Four of these join the level deck of a small tracked robot to its upright side plates, at 90°. Measured from the line where the deck's underside meets the plane of the side plate's inner face, the M4 screw in the deck is 15.5 mm inboard and the one in the side plate 15.5 mm down; the deck's edge stops 6.5 mm inboard of that line and the plate's top edge 6 mm below it, and a 7 mm lock nut goes on the inner side of each screw. In the worst case the wheels push one bracket up with 46 N, acting 33 mm outboard of the side plate's inner face, and 8,000 are needed a year for dry indoor use.

The worst section is at the deck's edge, where the lever is 33 + 6.5 = 39.5 mm and the moment 46 × 39.5 = 1,820 N mm. A leg 16 mm wide and 2 mm thick sees 1,820 / (16 × 2² / 6) = 170 MPa. Stainless 304 yields at about 205, so it holds; at 1.5 mm it would reach 303 MPa and bend for good.

At 8,000 a year a progressive die pierces, bends and cuts off each piece from strip. Tumbling then takes off the burrs.

The inside bend radius is 3 mm, one and a half times the thickness, which 304 takes without cracking. The outside of the bend ends 5 mm from the corner, so the nuts at 15.5 mm sit on flat metal. The holes are 4.5 mm, to let the frame be squared before tightening. Both legs are alike, with round ends, so the bracket can't be fitted the wrong way round.

CAD program (CadQuery, mm):

```python
"""Bracket. The heel lies along x; the legs run along -y, inboard under the deck, and +z, which points down once it is fitted."""

import cadquery as cq

M4_CLEAR = 4.5
BRACKET_W, BRACKET_T, BRACKET_BEND_R, BRACKET_HOLE = 16, 2, 3, 15.5

heel_r = BRACKET_BEND_R + BRACKET_T
bracket = (
    cq.Workplane("YZ")
    .moveTo(-BRACKET_HOLE, 0)
    .lineTo(-heel_r, 0)
    .tangentArcPoint((0, heel_r), relative=False)
    .lineTo(0, BRACKET_HOLE)
    .lineTo(-BRACKET_T, BRACKET_HOLE)
    .lineTo(-BRACKET_T, heel_r)
    .tangentArcPoint((-heel_r, BRACKET_T), relative=False)
    .lineTo(-BRACKET_HOLE, BRACKET_T)
    .close()
    .extrude(BRACKET_W / 2, both=True)
)
for plane, origin in (("XY", (0, -BRACKET_HOLE, 0)), ("XZ", (0, 0, BRACKET_HOLE))):
    leg = cq.Workplane(plane, origin=origin)
    bracket = bracket.union(leg.circle(BRACKET_W / 2).extrude(BRACKET_T))  # round ends
    bracket = bracket.cut(leg.circle(M4_CLEAR / 2).extrude(BRACKET_T))

result = bracket
```
